We need the housing of a plug-on encoder module that closes the back of a servo motor. Take the joint with the motor's rear shield as Z 0, Z rearward, +Y up, angles from +X toward +Y.

The shield offers a spigot 71.96 mm across and 5.5 long with an O-ring in it, and four M4 threads on a 94 circle from 60.5°. A plate 71.92 mm across and 3 thick carries the encoder. Its front lies at Z 6, and three M3 screws hold it from the front on a 63 circle from 30°. The encoder behind it is 37 across and ends at Z 25. A 53 mm round board lies with its rear face at Z 34, on three M2.5 screws on a 45 circle from 30°. The signal connector stands on top at Z 23.5, on a flat 43 above the axis, with four M3 on a 19 square and a 12 mm opening.

The motor's length limit leaves 42 mm. Splashed coolant, IP64. Volume is 20,000 a year.

Encoder and motor shaft line up best if plate and spigot sit in the same bore. One 72 mm bore, 9 mm deep and turned in one pass, therefore takes both. Most of the rest can stay as cast, so the cover is an A380 die casting, drilled, tapped and painted.

The shell is 79 mm across at the joint, which leaves 3.5 mm of wall round the bore. It narrows by 1 degree a side for draft and closes with a 3 mm end wall at Z 42. Three posts faced at Z 9 carry the plate, and three more at Z 34 carry the board, all tapped from the open side. The board keeps 5 mm of room behind it.

Four ears, 8 mm high, take the M4 screws outside the sealed bore. A raised pad on top is milled flat at 43 mm, and gives the connector's threads enough depth. Two shallow grooves run along each side.

CAD program (CadQuery, mm):

```python
"""Encoder cover."""

import math
import cadquery as cq

LENGTH = 206  # flange face to the back of the encoder cover
STOCK = 0.5  # left on cast faces that are machined
LEAD_IN = 0.5
PITCH = {2.5: 0.45, 3: 0.5, 4: 0.7, 5: 0.8, 6: 1.0}
CLEARANCE = {2.5: 2.9, 3: 3.4, 4: 4.5, 5: 5.5}
DRILL_POINT = 140
FLANGE_CORNER_D = 120
CASE_PCD = 94
CASE_ANGLE = 60.5
SHEET, SHEETS, END_SHEETS = 0.5, 108, 6
STACK_AT, STACK_L = 74, SHEETS * SHEET
STEP_L = END_SHEETS * SHEET  # the round end laminations are the stack's spigots
SHIELD_AT, SHIELD_L = STACK_AT + STACK_L - STEP_L, 39
WALL = 3.5
COVER_SPIGOT_D = 72
WAY_DEPTH = 12  # of the drilling under each connector
COVER_AT = SHIELD_AT + SHIELD_L
COVER_L, COVER_D, COVER_END_T, COVER_EDGE_R = LENGTH - COVER_AT, 79, 3, 4
FLUTE_W, FLUTE_L, FLUTE_FLOOR, FLUTE_ANGLE = 3, 24, 37.8, 9  # two grooves along each side of the cover
EAR_D, EAR_H, COVER_SCREW = 10, 8, (4, 16)
PLATE_FROM = 6
PLATE_T = 3
PLATE_PCD = 63
PLATE_SCREW = (3, 10)
PLATE_ANGLE, POST_D = 30, 7
BOARD_FROM = 34
BOARD_PCD = 45
BOARD_ANGLE = 30
BOARD_SCREW = (2.5, 6)
SIGNAL_AT = 187.5
SIGNAL_PAD = 43
SIGNAL_PAD_W = 28
SIGNAL_BASE_T = 3
SIGNAL_HOLES = 19
SIGNAL_SCREW = (3, 8)
SIGNAL_WAY = 12  # with its sleeve it passes the 6-way plug, 9.7 over the corners


def lean(depth, angle):
    return depth * math.tan(math.radians(angle))


def tapped(screw, through):
    """Depths of thread and of drilling for a screw that first passes through so much."""
    thread = math.ceil(screw[1] - through + 1.5 * PITCH[screw[0]])
    return thread, thread + math.ceil(4 * PITCH[screw[0]]) / 2


def turned(*corners):
    """A solid turned about Z from the corners (r, z) of its half section."""
    return cq.Workplane("XZ").polyline(corners).close().revolve(360, (0, 0, 0), (0, 1, 0))


def blind_hole(d, depth):
    """A drilled hole along +Z, with the drill's point."""
    return turned((0, 0), (d / 2, 0), (d / 2, depth), (0, depth + lean(d / 2, 90 - DRILL_POINT / 2)))


def tapped_hole(d, thread, depth):
    """A blind tapped hole along +Z."""
    return blind_hole(d - PITCH[d], depth).union(cq.Workplane().circle(d / 2).extrude(thread))


def cone(d, height, angle, edge=0):
    """A drafted boss or core that is d across at z = 0 and narrows toward its end at z = height."""
    boss = turned((0, 0), (d / 2, 0), (d / 2 - lean(abs(height), angle), height), (0, height))
    return boss.faces(">Z").edges().fillet(edge) if edge else boss


def block(length, width, corner, height, angle, edge=0):
    """A drafted rib, pad or core with round corners."""
    outline = cq.Sketch().rect(length, width).vertices().fillet(corner)
    prism = cq.Workplane().placeSketch(outline).extrude(abs(height), taper=angle)
    if edge:
        prism = prism.faces(">Z").edges().fillet(edge)
    return prism if height > 0 else prism.mirror("XY")


def place(tool, points):
    """Copies of a tool at the points of a workplane."""
    return points.eachpoint(lambda loc: tool.val().moved(loc), True)


def polar(z, radius, count, angle):
    """Points round the axis at a height z."""
    return cq.Workplane(origin=(0, 0, z)).polarArray(radius, angle, 360, count)


SIGNAL_TAP = tapped(SIGNAL_SCREW, SIGNAL_BASE_T)
PLATE_TAP = tapped(PLATE_SCREW, PLATE_T)
BOARD_TAP = (5.2, 6)
COVER_BORE_L = PLATE_FROM + PLATE_T
COVER_FLOOR = COVER_L - COVER_END_T


def cover_casting():
    reach = CASE_PCD / 2 + EAR_D / 2 - COVER_SPIGOT_D / 2 + 3
    ear = block(reach, EAR_D, EAR_D / 2 - 0.5, EAR_H + STOCK, 2, 0.6)
    pad = block(SIGNAL_PAD_W, 4 * WALL, 2, COVER_L - COVER_EDGE_R, 0.8, 1)
    core = cone(COVER_SPIGOT_D - 2 * STOCK + 0.3, COVER_FLOOR + STOCK, 1.6, 1.5)
    casting = (
        cone(COVER_D, COVER_L + STOCK, 1, COVER_EDGE_R)
        .translate((0, 0, -STOCK))
        .union(place(ear, polar(-STOCK, CASE_PCD / 2 + EAR_D / 2 - reach / 2, 4, CASE_ANGLE)))
        .union(pad.translate((0, SIGNAL_PAD + 0.9 - 2 * WALL, -STOCK)))
        .cut(core.translate((0, 0, -STOCK)))
    )
    flute = block(2 * FLUTE_W, FLUTE_W, 0.9, -FLUTE_L, 1.5)
    for angle in (FLUTE_ANGLE, -FLUTE_ANGLE):
        casting = casting.cut(place(flute, polar(COVER_L, FLUTE_FLOOR + FLUTE_W, 2, angle)))
    plate_post = block(POST_D + 3.6, POST_D + 1.2, 2, COVER_BORE_L - STOCK - COVER_FLOOR - 1, 1.8)
    board_post = cone(POST_D - 0.5, BOARD_FROM - COVER_FLOOR - 1, 4.5)
    return (
        casting
        .union(place(plate_post, polar(COVER_FLOOR + 1, PLATE_PCD / 2 + 0.9, 3, PLATE_ANGLE)))
        .union(place(board_post, polar(COVER_FLOOR + 1, BOARD_PCD / 2, 3, BOARD_ANGLE)))
    )


def cover_bore():
    """The spigot bore with its lead-in."""
    r = COVER_SPIGOT_D / 2
    return turned((0, 0), (r + LEAD_IN, 0), (r, 2 * LEAD_IN), (r, COVER_BORE_L), (0, COVER_BORE_L))


cover = (
    cover_casting()
    .cut(cq.Workplane().circle(FLANGE_CORNER_D / 2).extrude(-1))
    .cut(cover_bore())
    .cut(polar(-1, CASE_PCD / 2, 4, CASE_ANGLE).circle(CLEARANCE[COVER_SCREW[0]] / 2).extrude(COVER_L))
    .cut(place(tapped_hole(PLATE_SCREW[0], *PLATE_TAP), polar(COVER_BORE_L, PLATE_PCD / 2, 3, PLATE_ANGLE)))
    .cut(place(tapped_hole(BOARD_SCREW[0], *BOARD_TAP), polar(BOARD_FROM, BOARD_PCD / 2, 3, BOARD_ANGLE)))
)

# A plane on the signal pad, whose Z points down into it
on_top = cq.Plane(origin=(0, SIGNAL_PAD, SIGNAL_AT - COVER_AT), xDir=(1, 0, 0), normal=(0, -1, 0))
cover = (
    cover
    .cut(cq.Workplane(on_top).rect(SIGNAL_PAD_W + 2, 2 * COVER_L).extrude(-2))
    .cut(place(blind_hole(SIGNAL_WAY, WAY_DEPTH), cq.Workplane(on_top)))
    .cut(place(tapped_hole(SIGNAL_SCREW[0], *SIGNAL_TAP),
               cq.Workplane(on_top).rarray(SIGNAL_HOLES, SIGNAL_HOLES, 2, 2)))
)

result = cover
```
